Design a control horn: the lever by which a pushrod turns a model glider's foam control surface. One design serves all four surfaces, so 80,000 a year.

Its seat on the foam ends up 4 mm from the hinge line, measures at least 14.6 × 18.6 mm and starts 3.7 to 6.2 mm behind that line. The foam there is 8.6 mm thick. On the far face lies a 14 × 18 mm plate with two 2.4 mm holes, 3.2 and 15.2 mm from its front edge, for 2.2 × 8 mm screws.

The rod ends in a clevis with a 1.5 mm pin and 3 mm between its arms. I want lever lengths of 17.5, 21.5 and 26 mm from the hinge line, to trim the throw. A stalled servo pushes with up to 17 N. On one surface the pin leans about 9° at full throw. Play at the pin: 0.05 mm.

Foam can't hold a screw, so the horn clamps through it. Two 4.6 mm posts, 8 mm long, meet the far plate and take the screws in 1.7 mm pilots. They also limit the squeeze: 8.6 mm of foam is pressed to 8 and no further.

The base is 14 × 18 mm. The blade is 1.6 mm thick, to sit freely between the clevis arms. Its holes stand 13.5, 17.5 and 22 mm above the base's underside, which gives the three levers asked for. They are set 3 mm ahead of the base's front edge, bringing them close over the hinge line so the throw is similar both ways.

Each hole is one rounded waist, 1.55 mm at its middle and with a 1 mm radius, which opens to 2.35 mm at both faces, so that the pin can lean. A 0.5 mm land of the same diameter would bind beyond about 5°: at 9° a 1.5 mm pin needs 1.5 / cos 9° + 0.5 × tan 9° = 1.60 mm. The waist's arc is centred 0.775 + 1 = 1.775 mm from the hole's axis, and the pin touches it when 1.775 × cos(lean) = 0.75 + 1, which is at 9.6°. The play stays at 0.05 mm. With 17 N at the top hole, the blade sees about 7 MPa at 10 mm height.

It is injection-moulded in PA6 on the blade's plane, with one slide for the pilots.

CAD program (FreeCAD, mm):

```python
"""Horn. z = 0 is the base's underside, with z out of the foam; y = 0 is its front edge, with y away from the hinge line, which lies at z = -4."""

import FreeCAD as App
import Part
from FreeCAD import Vector

SCREW_PILOT = 1.7
SKIN = 4
HORN_BASE, HORN_PLATE, HORN_BLADE, HORN_HIGH = (14, 18), 1.5, 1.6, 25.5
HORN_HOLES, HORN_HOLE_Y = (13.5, 17.5, 22), -3
LINK_PLAY = 0.05  # between the clevis's pin and the hole's waist
HORN_WAIST = 1  # radius of the holes' rounded waist, so that a pin can lean in them by 9.6 degrees
HORN_POSTS = (3.2, 15.2)
HORN_POST_D = 4.6
CLEVIS_PIN = 1.5


def polygon(corners):
    """A face of straight sides."""
    return Part.Face(Part.makePolygon(corners + corners[:1]))


def horn_hole():
    half, waist = HORN_BLADE / 2, (CLEVIS_PIN + LINK_PLAY) / 2
    mouth = waist + HORN_WAIST - (HORN_WAIST ** 2 - half ** 2) ** 0.5
    arc = Part.Arc(Vector(-half, mouth, 0), Vector(0, waist, 0), Vector(half, mouth, 0)).toShape()
    sides = Part.makePolygon([Vector(half, mouth, 0), Vector(half, 0, 0), Vector(-half, 0, 0), Vector(-half, mouth, 0)])
    profile = Part.Face(Part.Wire([arc] + sides.Edges))
    return profile.revolve(Vector(0, 0, 0), Vector(1, 0, 0), 360)


(wide, long), tip = HORN_BASE, HORN_HIGH - HORN_HOLES[-1] - 0.5
front = HORN_HOLE_Y - tip

# the base thins toward its sides, for draft
outline = [(0, 0), (wide / 2, 0.2), (wide / 2, long - 0.2), (0, long), (-wide / 2, long - 0.2), (-wide / 2, 0.2)]
base = polygon([Vector(x, y, 0) for x, y in outline]).extrude(Vector(0, 0, HORN_PLATE))
corners = [e for e in base.Edges if e.BoundBox.ZLength > HORN_PLATE / 2 and abs(e.CenterOfMass.x) > 1]
base = base.makeFillet(2, corners)
roof = [(-wide, -1), (wide, -1), (wide, HORN_PLATE - 0.4), (0, HORN_PLATE), (-wide, HORN_PLATE - 0.4)]
base = base.common(polygon([Vector(x, -long, z) for x, z in roof]).extrude(Vector(0, 3 * long, 0)))

side = [(front, HORN_HIGH - tip), (front, 11), (0.6, 2.5), (0.6, 1), (long - 1, 1), (long - 1, 2.5), (5, 10), (HORN_HOLE_Y + tip, HORN_HIGH - tip)]
points = [Vector(-HORN_BLADE / 2, y, z) for y, z in side]
top = Part.Arc(points[-1], Vector(-HORN_BLADE / 2, HORN_HOLE_Y, HORN_HIGH), points[0]).toShape()
blade = Part.Face(Part.Wire(Part.makePolygon(points).Edges + [top])).extrude(Vector(HORN_BLADE, 0, 0))
for z in HORN_HOLES:
    blade = blade.cut(horn_hole().translated(Vector(0, HORN_HOLE_Y, z)))

feet = [Vector(0, y, -2 * SKIN) for y in HORN_POSTS]
posts = [Part.makeCone(HORN_POST_D / 2 - 0.1, HORN_POST_D / 2, 2 * SKIN, foot) for foot in feet]
horn = base.multiFuse([blade] + posts).removeSplitter()
for foot in feet:
    horn = horn.cut(Part.makeCylinder(SCREW_PILOT / 2, 2 * SKIN - 0.3, foot))

result = horn
Part.show(result)
```
